Our coolant tank needs a divider, so that fine scale settles where the coolant returns and doesn't reach the pump.

The tank is a folded trough of 2 mm steel sheet:
- 256 mm wide and 370 long inside, with an inside bend radius of 2 along both lower edges.
- The lid's underside is 168 above the inner floor.
- The return pipe enters 88 mm to one side of the divider. The pump hangs 120 mm to the other side, and the drain plug is on the pump's side.

The tank usually holds 12 litres, and about 6 litres a minute circulate. Both sides must drain through the one plug. Sludge is scooped out by hand with the lid off. The divider sees no load but the coolant and the scoop. 400 a year.

12 litres on 256 x 370 mm stand 127 mm deep. I make the divider 100 high. Flow then crosses in the top 27 mm, and the water below it stays calm enough for scale to sink. When the pump's side drops below 100, the coolant spills over the edge as at a true weir. Scooping is done with the lid off, so a hand and scoop reach down on both sides of the divider, and the 68 mm left under the lid doesn't limit them.

It is a flat blank of 2 mm DC01, laser-cut to the full 256 width and welded to the trough, so that it matches the tank's sheet and needs no bends.

Both lower corners are cut off at 10 x 10. They clear the trough's bends, and they let the return side drain to the plug. The price is that some coolant, and fines with it, passes along the floor all the time.

The part in FreeCAD (millimetres):

```python
"""Tank weir. Fines settle under the downpipe, and the coolant runs over it to the pump; its cut corners let the tank drain.

Drawn lying flat: Y is the height above the tank's inner floor, Z the sheet's thickness, and the origin is in the middle of the lower edge."""

import FreeCAD as App
import Part
from FreeCAD import Vector

SHEET = 2
TANK_W = 260
WEIR_H = 100
WEIR_CORNER = 10

w = TANK_W / 2 - SHEET
outline = Part.makePolygon([
    Vector(-w, WEIR_H, 0),
    Vector(-w, WEIR_CORNER, 0),
    Vector(-w + WEIR_CORNER, 0, 0),
    Vector(w - WEIR_CORNER, 0, 0),
    Vector(w, WEIR_CORNER, 0),
    Vector(w, WEIR_H, 0),
    Vector(-w, WEIR_H, 0),
])

result = Part.Face(outline).extrude(Vector(0, 0, SHEET))
Part.show(result)
```
